We need the arm between the fold hinge and the second motor of a phone stabiliser, 100,000 a year.

Datum: the motor's axis is z, pointing to the phone; x points away from the hinge. The hinge axis is parallel to y, at x -87.5, z 22.8. Two ears hold it, 22.1 mm apart inside, with an M4 bolt. On the -y side a locking pad faces you at 10.95 mm, with 14 face teeth, radii 2.9 to 5.1 mm, 40° flanks. Folded, the arm lies on a flat top 4 mm from the hinge axis, at 30° to x. The ears are round, 9.3 mm in radius, and slope down to that top at 38°. Open, 129° away, the arm rests on a bar between the ears, 6.5 mm from the hinge axis; one of the pad's teeth then points 81° from x, toward -z. The teeth must mesh in both places.

The motor's flange (28 mm) seats at z -2.6: pilot 13.5 mm, three M1.6 threads at radius 11.5 mm (0°, 120°, 240°). The flange also has a 5 mm hole for the three-pin plug to the board (radius 10.7 mm, 332°) and a 2 mm dowel hole (radius 11.5 mm, 180°). A 33 mm board goes behind it. The phone side turns in a 43 mm drum from z 0.25; its 2.6 mm pip, reaching radius 23.3 mm, must be stopped by a lug at 188°, yet pass freely from -160° to 180°.

Four thin wires run hidden from hinge to board. The lock sees 1 N m; sideways stiffness matters for the picture.

Stiffness and hidden wires pull against each other: a closed tube would be stiffest, but a core can't leave it. The arm is therefore a channel, open on its outer side for a screwed cover, in PA6-GF30.

It is 9.2 mm deep, 10.5 mm with the cover, and about 24 mm wide, with a 1.6 mm roof and 2.9 mm side walls. Three crosses of ribs, about 1.2 mm thick at the free edge and 1.3 mm at the roof, brace it against twisting, notched where the wires pass. A 30° bend lets the long part lie flat when folded while the drum stands square to the motor's axis.

At the hinge two cheeks, 20.4 mm over both, fit between the ears. One carries the face teeth, the other a raised land that bears on its ear. Slides from both sides form them, with half of the bolt hole each.

The motor stands on a 1.4 mm web inside a 43 mm drum. A lug with a gusset starts at radius 22 mm and catches the pip by 1.3 mm.

The part in CadQuery (millimetres):

```python
"""Sloping arm."""

import math
import cadquery as cq

PAN_LEAN = 15
ARM_LENGTH, ARM_BEND, NECK = 63.5, 30, 30.5  # hinge to bend, the bend, bend to the motor's axis (the roll axis)
ROLL_RISE, ARM_KINK = 24, 16  # the roll axis rises toward the phone; the next motor's axis is this far off square to it
GAP = 0.5  # running gap of each drum
WALL, COVER, RIB, DRAFT = 1.6, 1.3, 1, 0.7
EDGE = 1.2  # edge radius of the arm
GLUE = 0.06  # play of the dowel in the motor's flange
PILOT_D = 1.4
BOSS_D = 3.8
PILOT_DEPTH = 4.9
WELL_OUT = 5.6
WELL_DEPTH = 1.5
WELL_FLOOR = 1
STATOR_PASS = 1.9
STATOR_HOLES = [(11.5, a) for a in (60, 180, 300)]
STATOR_DOWEL = (11.5, 0)
DOWEL_D = 2
DOWEL_HEIGHT = 1
LEAD_HOLE = (10.7, 152)
LEAD_HOLE_D = 5
FLANGE_BACK = 11.9
SPIGOT_D = 13.5
WEB = 1.4
DRUM_SCREW_R = 17.3  # the cover's screw in a drum
EAR_SLOPES = (38, 42)
BOLT_PASS = 4.2
LOCK_TEETH, LOCK_RADII, LOCK_HEIGHT, LOCK_FLANK, LOCK_TIP = 14, (2.9, 5.1), 0.75, 40, 0.05  # face teeth of cheek and thrust pad, which mesh open and folded
CHEEK_LAND = (12.6, 11)  # the other cheek bears on the nut's ear
DRUM_R, DRUM_BACK, ROLL_ROTOR_Z = 21.5, 16, 9.3
ARM_HALF, ARM_THICK, HINGE_UNDER, ARM_FLARE, BEND_R = 11.9, 10.5, 4, 10, 8
CHEEK_Y, BARREL_R, POCKET, SHOULDER, COVER_START = (8.5, 10.2), 3.6, (16, 4.5), 9.8, 8.6
ARM_SCREWS = (-28.5, -67)
BRACE_DRAFT, BRACE_PLAY, BRACE_NOTCH = 0.55, 0.15, (3.6, 2)  # the crossed ribs, and their notches for the harness
BESIDE_BOSS = 4.6  # the harness passes the covers' screws
ROLL_LUG, ROLL_LUG_TURN = (22, 24.2, 2.6, 3.6), 8  # inner and outer radius, width, reach over the gap


def sin(angle):
    return math.sin(math.radians(angle))


def cos(angle):
    return math.cos(math.radians(angle))


def tan(angle):
    return math.tan(math.radians(angle))


def polar(radius, angle):
    return radius * cos(angle), radius * sin(angle)


def at(x, y=0, z=0):
    return cq.Location((x, y, z))


def spun(angle):
    """A turn about Z."""
    return cq.Location((0, 0, 0), (0, 0, 1), angle)


def tilted(angle):
    """A turn about Y."""
    return cq.Location((0, 0, 0), (0, 1, 0), angle)


def placed(body, frame):
    return cq.Workplane().newObject([shape.moved(frame) for shape in body.vals()])


def xz(frame, x, z):
    """A point of a frame that is turned about Y, in the frame round it."""
    spot = (frame * at(x, 0, z)).toTuple()[0]
    return spot[0], spot[2]


NECK_Z = ARM_THICK - DRUM_BACK
CHEEK_R = ARM_THICK - HINGE_UNDER
ARM_RISE = 90 - ROLL_RISE - ARM_BEND + PAN_LEAN
ARM_ROOT = at(-NECK, 0, NECK_Z) * tilted(ARM_BEND) * at(-ARM_LENGTH, 0, -HINGE_UNDER)  # the hinge, in the sloping arm; X runs along the arm
TO_KNOB = cq.Location((0, 0, 0), (1, 0, 0), 90)
DRUM_DRAFT = ARM_KINK + 1  # taper of the dowel


def outline(plane, points):
    """A closed polygon on a workplane; a third number rounds that corner (not the first)."""
    line = plane.moveTo(*points[0])
    for before, p, after in zip(points, points[1:], points[2:] + points[:1]):
        if len(p) == 2:
            line = line.lineTo(*p)
        else:
            corner = cq.Vector(p[0], p[1])
            back = (cq.Vector(before[0], before[1]) - corner).normalized()
            ahead = (cq.Vector(after[0], after[1]) - corner).normalized()
            reach = p[2] / math.tan(back.getAngle(ahead) / 2)
            start, end = corner + back * reach, corner + ahead * reach
            line = line.lineTo(start.x, start.y).tangentArcPoint((end.x, end.y), relative=False)
    return line.close()


def slab(points, half=40):
    """A side view (x, z), drawn out to both sides."""
    return outline(cq.Workplane("XZ", origin=(0, half, 0)), points).extrude(2 * half)


def peg(d, z0, z1, lean=0.0):
    """A round boss or hole along Z: d across at z0, narrowing toward z1."""
    r = d / 2
    section = [(0, z0), (r, z0), (r - abs(z1 - z0) * tan(lean), z1), (0, z1)]
    return cq.Workplane("XZ").polyline(section).close().revolve(360, (0, 0, 0), (0, 1, 0))


def wedge(half, z0, z1, lean=DRAFT):
    """Everything between two drafted side faces: half wide at z0, narrowing toward z1."""
    narrow = half - abs(z1 - z0) * tan(lean)
    section = [(-half, z0), (half, z0), (narrow, z1), (-narrow, z1)]
    return cq.Workplane("YZ", origin=(-130, 0, 0)).polyline(section).close().extrude(260)


def pad(width, length, z0, z1, lean=0.0):
    """A rectangular boss or pocket along Z: width x length at z0, narrowing toward z1."""
    half = width / 2
    narrow = half - abs(z1 - z0) * tan(lean)
    return slab([(-half, z0), (half, z0), (narrow, z1), (-narrow, z1)]).intersect(wedge(length / 2, z0, z1, lean))


def web_holes(rotor_z, turn=0):
    """The openings of a web that carries a motor: pilot, screws and phase socket."""
    holes = (
        cq.Workplane("XY", origin=(0, 0, rotor_z - FLANGE_BACK))
        .circle((SPIGOT_D + 0.1) / 2)
        .pushPoints([polar(*p) for p in STATOR_HOLES])
        .circle(STATOR_PASS / 2)
        .pushPoints([polar(*LEAD_HOLE)])
        .circle((LEAD_HOLE_D + 0.2) / 2)
        .extrude(-WEB)
    )
    return placed(holes, spun(turn))


def dowel(place, z, turn=0):
    """A moulded, tapered peg that clocks the motor's flange."""
    return placed(peg(DOWEL_D - GLUE, 0, DOWEL_HEIGHT, DRUM_DRAFT), spun(turn) * at(*polar(*place), z))


def pilot(z0, z1):
    return peg(PILOT_D, z0, z1, DRAFT - 0.1)


def screw_boss(z0, z1):
    """A boss for the small screw, with its mouth at z0 and its root up at z1."""
    return peg(BOSS_D, z0, z1, -DRAFT).cut(pilot(z0, z0 + PILOT_DEPTH))


def braces(screws, half, cover_line):
    """Three crosses of ribs from screw to screw, which keep an arm's open channel from twisting; cover_line(lift) is their lower edge."""
    (first, _), (last, _) = screws
    slant = math.degrees(math.atan2(half, abs(last - first) / 4))
    ribs = cq.Workplane()
    for t in (0, 0.5, 1):
        x, foot = (a + t * (b - a) for a, b in zip(*screws))
        for s in (-1, 1):
            rib = pad(2 * half / sin(slant) + 2, RIB, foot - 9, foot + 20, lean=-BRACE_DRAFT)
            ribs = ribs.union(placed(rib, at(x) * spun(s * slant)))
    ribs = ribs.cut(under_line(cover_line(BRACE_PLAY)))
    for t in (0, 0.5, 1):
        for s in (-1, 1):
            spot = at(first + t * (last - first) + s * BESIDE_BOSS / tan(slant), BESIDE_BOSS)
            notch = placed(pad(BRACE_NOTCH[0], 2 * RIB, -30, 40), spot * spun(s * slant))
            ribs = ribs.cut(notch.intersect(under_line(cover_line(BRACE_NOTCH[1]))))
    for x, seat in screws:
        ribs = ribs.cut(placed(peg(WELL_OUT + 0.6, seat + WELL_FLOOR, seat - 8, -2), at(x)))
    return ribs


def under_line(line):
    return slab([*line, (line[-1][0], -45), (line[0][0], -45)])


def lock_teeth(turn=0.0):
    """A ring of face teeth on z = 0; tooth and gap are equally wide at half height, so that two rings meet on their flanks."""
    slope, foot = tan(90 / LOCK_TEETH), LOCK_HEIGHT / 2 * tan(LOCK_FLANK)
    side = [(r, r * slope + foot) for r in LOCK_RADII]
    tooth = (
        cq.Workplane("XY")
        .polyline([(r, -half) for r, half in side] + side[::-1])
        .close()
        .extrude(LOCK_HEIGHT - LOCK_TIP, taper=LOCK_FLANK)
        .val()
    )
    return cq.Workplane().newObject([tooth.moved(spun(turn + k * 360 / LOCK_TEETH)) for k in range(LOCK_TEETH)])


def arm_line(depth, start, end=30):
    """A line of the sloping arm's side view, depth under its inner face, from start along the arm to the drum."""
    corner = (-NECK - depth * tan(ARM_BEND / 2), NECK_Z - depth, BEND_R + depth)
    return [xz(ARM_ROOT, start, HINGE_UNDER - depth), corner, (end, NECK_Z - depth)]


def arm_plan():
    """A drum with an arm toward -X, blended in plan and narrowing upward."""
    radius = DRUM_R + 0.05
    blend_x, blend_y = math.sqrt((radius + ARM_FLARE) ** 2 - (ARM_HALF + ARM_FLARE) ** 2), ARM_HALF + ARM_FLARE
    share = radius / (radius + ARM_FLARE)
    touch_x, touch_y = -blend_x * share, blend_y * share
    return (
        cq.Workplane("XY", origin=(0, 0, -DRUM_BACK - 1))
        .moveTo(-100, ARM_HALF)
        .lineTo(-blend_x, ARM_HALF)
        .tangentArcPoint((touch_x, touch_y), relative=False)
        .threePointArc((radius, 0), (touch_x, -touch_y))
        .tangentArcPoint((-blend_x, -ARM_HALF), relative=False)
        .lineTo(-100, -ARM_HALF)
        .close()
        .extrude(35 + DRUM_BACK + 1, taper=DRAFT - 0.1)
    )


def arm_screws():
    """x and height of the seat of each screw in the sloping arm's cover."""
    slope = xz(ARM_ROOT, 0, -CHEEK_R)
    on_slope = slope[1] - (ARM_SCREWS[1] - slope[0]) * tan(ARM_BEND) + 1
    return [(x, z + WELL_DEPTH) for x, z in ((DRUM_SCREW_R, -DRUM_BACK), (ARM_SCREWS[0], -DRUM_BACK), (ARM_SCREWS[1], on_slope))]


def arm_channel(grow=0.0):
    """The room in the sloping arm: under the pocket at the hinge, then along the arm."""
    length, deep = POCKET
    under, (x, z) = HINGE_UNDER - deep - WALL + grow, xz(ARM_ROOT, 0, 0)
    room = slab([*arm_line(WALL - grow, length + WALL - grow, -10), (-10, -40), (x - 12, -40), (x - 12, z), (x - 2, z), xz(ARM_ROOT, 0, under),
                 xz(ARM_ROOT, length + WALL + 1 - grow, under)])
    return room.intersect(wedge(CHEEK_Y[0] + 0.5 + grow, -DRUM_BACK - 1, 35, DRAFT - 0.1))


def cheek_pocket():
    length, deep = POCKET
    pocket = slab([(-8, -8), (0, -8), (0, HINGE_UNDER - deep), (length - 1, HINGE_UNDER - deep), (length + 1, 8), (-8, 8)])
    return placed(pocket, ARM_ROOT).intersect(wedge(CHEEK_Y[0] + 0.1, 35, 0, DRAFT - 0.1))


def hinge_barrel():
    """The barrel round the bolt, with the foot that joins it to the pocket's floor; its ends lie in the cheeks."""
    half, (x, z) = CHEEK_Y[0] + 0.5, xz(ARM_ROOT, 0, 0)
    toe, heel = cq.Vector(1, -2.5), cq.Vector(BARREL_R + 0.05, -3.2)
    way = (heel - toe).normalized()
    along = toe.dot(way)
    meet = toe + way * (math.sqrt(along**2 - toe.dot(toe) + BARREL_R**2) - along)  # where the foot's underside leaves the barrel
    return (
        cq.Workplane("XZ", origin=(x, half, z))
        .moveTo(meet.x, meet.y)
        .lineTo(heel.x, heel.y)
        .lineTo(BARREL_R, 0)
        .threePointArc((-BARREL_R, 0), (meet.x, meet.y))
        .close()
        .extrude(2 * half)
    )


def bolt_hole(side):
    return placed(peg(BOLT_PASS, 0, side * 20, 0.1 - DRAFT), ARM_ROOT * TO_KNOB)


def cheek_recess(side, reach=20):
    """Where an ear lies beside the arm, open or folded."""
    rise = EAR_SLOPES[0]
    line = [((SHOULDER + z * cos(rise)) / sin(rise), z) for z in (COVER - CHEEK_R - 0.05, 12)]
    recess = (
        cq.Workplane("XZ", origin=(0, -side * CHEEK_Y[1], 0))
        .polyline([*line, (-12, 12), (-12, -12), (line[0][0], -12)])
        .close()
        .extrude(side * (reach - CHEEK_Y[1]))
    )
    return placed(recess, ARM_ROOT)


def make_sloping_arm():
    web, inner = ROLL_ROTOR_Z - FLANGE_BACK, DRUM_R - WALL
    (lug_in, lug_out, lug_wide, lug_reach), ((drum_x, drum_seat), *screws) = ROLL_LUG, arm_screws()

    arm = arm_plan().intersect(slab([*arm_line(0, 0, 0), *arm_line(ARM_THICK, 0, 0)[::-1]]))
    arm = arm.edges().filter(lambda e: on_inner_rim(e.positionAt(0.5))).fillet(EDGE)
    arm = arm.union(peg(2 * DRUM_R + 0.4, -DRUM_BACK - 1, -GAP / 2, DRAFT - 0.1))
    arm = arm.cut(slab([*arm_line(ARM_THICK - COVER, COVER_START - 0.2), (30, -30), (-90, -30), xz(ARM_ROOT, COVER_START - 0.2, -20)]))

    arm = arm.union(placed(peg(2 * CHEEK_R, -CHEEK_Y[1], CHEEK_Y[1]), ARM_ROOT * TO_KNOB))
    arm = arm.cut(cheek_recess(1)).cut(cheek_recess(-1))
    arm = arm.cut(cheek_pocket()).cut(arm_channel())
    arm = arm.union(hinge_barrel())
    lock = ARM_ROOT * tilted(ARM_RISE) * TO_KNOB
    arm = arm.union(placed(lock_teeth(180 / LOCK_TEETH), lock * at(0, 0, CHEEK_Y[1])))
    arm = arm.union(placed(peg(CHEEK_LAND[0], -CHEEK_Y[1], -CHEEK_LAND[1], 30), lock))
    arm = arm.cut(bolt_hole(1)).cut(bolt_hole(-1))

    ribs = braces(screws, CHEEK_Y[0] + 0.5, lambda lift: arm_line(ARM_THICK - COVER - lift, 0))
    arm = arm.union(ribs.intersect(arm_channel(WALL / 2)))

    arm = arm.cut(peg(2 * inner + 0.4, -DRUM_BACK - 1, web - WEB, DRAFT))
    arm = arm.cut(peg(2 * inner, 0, web, 1))
    arm = arm.cut(web_holes(ROLL_ROTOR_Z, 180))
    arm = arm.union(dowel(STATOR_DOWEL, web, 180))
    arm = arm.union(placed(screw_boss(drum_seat + WELL_FLOOR, web - WEB), at(drum_x)))
    # ties the boss to the wall
    arm = arm.union(placed(pad(1.8, RIB, drum_seat + WELL_FLOOR + 0.3, web - WEB, lean=-DRAFT), at(inner - 0.4)))

    for x, seat in screws:
        boss = placed(screw_boss(seat + WELL_FLOOR, seat + 12), at(x))
        arm = arm.union(boss.intersect(arm_channel(WALL / 2)))
    for x, seat in screws:
        arm = arm.cut(placed(pilot(seat + WELL_FLOOR, seat + WELL_FLOOR + PILOT_DEPTH), at(x)))

    # stop lug with its gusset
    lug = slab([(lug_in - 1.5, NECK_Z - 0.5), (lug_in - 1.5, -GAP), (lug_in, -GAP), (lug_in + 0.05, lug_reach), (lug_out, lug_reach), (lug_out + 0.3, -0.5),
                (lug_out + 5, NECK_Z - 0.5)], lug_wide / 2)
    return arm.union(placed(lug, spun(180 + ROLL_LUG_TURN)))


def on_inner_rim(point):
    """Whether a point lies on the long edges of the sloping arm's inner face."""
    return abs(point.y) > 9 and point.x < -1 and arm_depth(point) < 0.1


def arm_depth(point):
    """How far a point lies under the sloping arm's inner face."""
    on_slope = abs((point.x + NECK) * sin(ARM_BEND) + (point.z - NECK_Z) * cos(ARM_BEND))
    return min(NECK_Z - point.z if point.x > -NECK - 3 else 99, on_slope)


result = make_sloping_arm()
```
